- Holds two neighbouring skin panels in line where they meet on a robot's flank, and at one seam a hatch as well.
- Measure from the rim's top (z = 0), the panels' outer face at that height (x = 0, inward positive) and the seam (y = 0).
- The rim offers a flat strip from x = 4 to 32 to stand on.
- Panels and hatch are 3 mm thick and lean inward by 3°.
- M4 × 8 screws come from outside, square to the skin: one through each panel, 12 mm from the seam at z = 14.
- The hatch has two more at z = 30 and 68, 34 mm to one side of the seam.
- The same part must fit all four seams, on both flanks.
- Load: a hand's push, about 100 N at the top.
- There is no access behind the panels once they are on.
- 4,000 a year.

With no access from behind, the threads must be in the bracket itself. That sets the sheet: 4.76 mm of S235 holds nearly seven turns of M4, about as much as an 8 mm screw reaches after a 3 mm panel.

It is a laser-cut angle with one bend. The foot stands on the rim and is welded there. The leg rises 78 mm and leans 3° with the skin, its face 3 mm inside the panels' outer surface, so they lie flat on it.

The leg is 88 mm wide to reach the hatch screws at 34 mm. Those holes are repeated on the other side of the seam; the pattern is then symmetric and one part fits all four places. A push of 100 N at the top bends the leg with 7.8 N·m, or 23 MPa. The six holes are drilled and tapped in a jig after bending: the lower two end only 2 mm above the bend, and would be drawn oval if they were lasered in the flat. The bracket is coated after welding, with its threads plugged.

The model, in CadQuery:

```python
"""Seam bracket.

Here the rim's top is z = 124, the panels' outer face at that height is x = 482, and x points outward; the seam is y = 0.
"""

import math
import cadquery as cq

T3 = 3.04
T5 = 4.76
SIDES = (1, -1)
SKIN_Z = 124
WELL_X = 450
DRAFT = 3
LEAN = math.tan(math.radians(DRAFT))
SKIN_X = 482
SEAM_Z = 138
SEAM_PAIR = 12
HATCH_HOLES = [(34, 154), (34, 192)]


def skin_x(z):
    return SKIN_X - (z - SKIN_Z) * LEAN


width = 88
top = 202
holes = [(s * y, z) for s in SIDES for y, z in ((SEAM_PAIR, SEAM_Z), *HATCH_HOLES)]

cos, sin = math.cos(math.radians(DRAFT)), math.sin(math.radians(DRAFT))
heel = (skin_x(SKIN_Z) - T3, SKIN_Z)
tip = (skin_x(top) - T3, top)
inner = (skin_x(SKIN_Z + T5) - T3 - T5 / cos, SKIN_Z + T5)

# The bent sheet, with its outer and inner bend radii
bracket = (
    cq.Workplane("XZ")
    .polyline([
        (WELL_X + 2, SKIN_Z),
        heel,
        tip,
        (tip[0] - T5 * cos, tip[1] - T5 * sin),
        inner,
        (WELL_X + 2, SKIN_Z + T5),
    ])
    .close()
    .extrude(width / 2, both=True)
    .edges(cq.selectors.NearestToPointSelector((heel[0], 0, heel[1])))
    .fillet(2 * T5)
    .edges(cq.selectors.NearestToPointSelector((inner[0], 0, inner[1])))
    .fillet(T5)
)

# The holes, square to the skin
skin = cq.Plane(origin=(SKIN_X, 0, SKIN_Z), xDir=(0, 1, 0), normal=(1, 0, LEAN))
bracket = (
    bracket.copyWorkplane(cq.Workplane(skin))
    .pushPoints([(y, (z - SKIN_Z) / cos) for y, z in holes])
    .hole(4, 9)
)

result = bracket
```
